Each corner of a floating aluminium frame has two pockets, open below and 40 mm deep, that let it twist when a stop is hit; this part must stiffen them against 92 N·m about the y axis. We build 20 frames a year with four mirrored corners each, so 80 are needed. From the frame's centre, on its underside, the pockets span x 285 to 483, y 246 to 317, and x 355 to 483, y 322 to 354. Around them lie the window's edge at x 280, a slot (x below 350, y 322 to 359.5), a bearing block (x above 439, y below 270), a beam from y 359 and the outer edge at x 488. At the two back corners a 16 x 10 mm tie saddle, long side along x, sits at (345, 238). At the two left corners an earth terminal sits at (385, 238), its lead leaving toward larger y. Hoses pass 5 mm below the underside. The room is clean, at 20 °C.

An open pocket is weak in torsion; a skin across its mouth makes it a closed box. I use 2 mm 6061 sheet, the frame's own metal, so the two grow alike. It is laser cut, anodised and bonded on, since the 5 mm rib between the pockets leaves no room for screws.

**Stress:** the narrower box, over the pocket beside the slot, encloses about 128 x 43 mm, so 92 N·m gives 92,000 / (2 x 5,504) = 8.4 N/mm of shear flow. That is 4.2 MPa in the sheet and 2.1 MPa on the glue lands along the side walls, 4 mm wide.

**Outline:** it steps round slot, block and beam with 1 mm to spare along its edges, and its corners have a 3 mm radius, all but one. At the block's corner that radius would leave only 3 - 2 x 1.414 = 0.17 mm, closer than a sheet can safely be bonded, and a sole that overlaps the block keeps it from seating on the frame. So the inner corner at (438, 271) has a 1 mm radius, which leaves the full 1 mm there too. The bearing block covers the part of the pocket's mouth that the step leaves open, but for the 1 mm gap. One notch of 19 x 14 mm clears the saddle. Another, 12 mm wide and 31 deep, clears the terminal and its lead; it opens a small hole into the box, which I accept.

Every sole has both notches. Being flat, it can be turned over, so one cut shape fits all four corners.

CAD program (build123d, mm):

```python
"""Frame sole."""

from build123d import *

RAIL_IN = 508
POLE = 24
LONG_POLES = 28
LONG_TRACK_L = POLE * LONG_POLES
TRACK_W = 36
WINDOW_X = 280
FRAME_X = 488
FRAME_RIB = 8
BEAM_IN = 359
TRACK_SLOT_X = LONG_TRACK_L / 2 + 14  # where the slot ends, from the frame's centre
BEARING_W = 69
BLOCK_HALF = 270
BLOCK_END_SCREW = 238
SOLE_T = 2
SOLE_MARGIN = 1
CROSS_X = 345
MOUNT_L = 10
MOUNT_W = 16
TERMINAL_ROOM = (12, 48)
TRACK_BOND_X = -385

x0, x1, x2, x3 = WINDOW_X + SOLE_MARGIN, TRACK_SLOT_X + SOLE_MARGIN, RAIL_IN - BEARING_W - SOLE_MARGIN, FRAME_X - SOLE_MARGIN
y0, y1, y2, y3 = BLOCK_END_SCREW - FRAME_RIB + SOLE_MARGIN, BLOCK_HALF + SOLE_MARGIN, BEAM_IN - TRACK_W - 2 * SOLE_MARGIN, BEAM_IN - SOLE_MARGIN
with BuildPart() as sole:
    with BuildSketch() as plan:
        Polygon((x0, y0), (x2, y0), (x2, y1), (x3, y1), (x3, y3), (x1, y3), (x1, y2), (x0, y2), align=None)
        for x, room in ((CROSS_X, (MOUNT_W + 3, MOUNT_L + 4)), (-TRACK_BOND_X, TERMINAL_ROOM)):  # round a tie mount and an earth terminal
            with Locations((x, BLOCK_END_SCREW)):
                Rectangle(*room, mode=Mode.SUBTRACT)
        fillet(plan.vertices().sort_by_distance((x2, y1, 0))[1:], 3)
        fillet(plan.vertices().sort_by_distance((x2, y1, 0))[0], 1)  # keeps the full margin to the bearing block's corner
    extrude(amount=SOLE_T)

result = sole.part
```
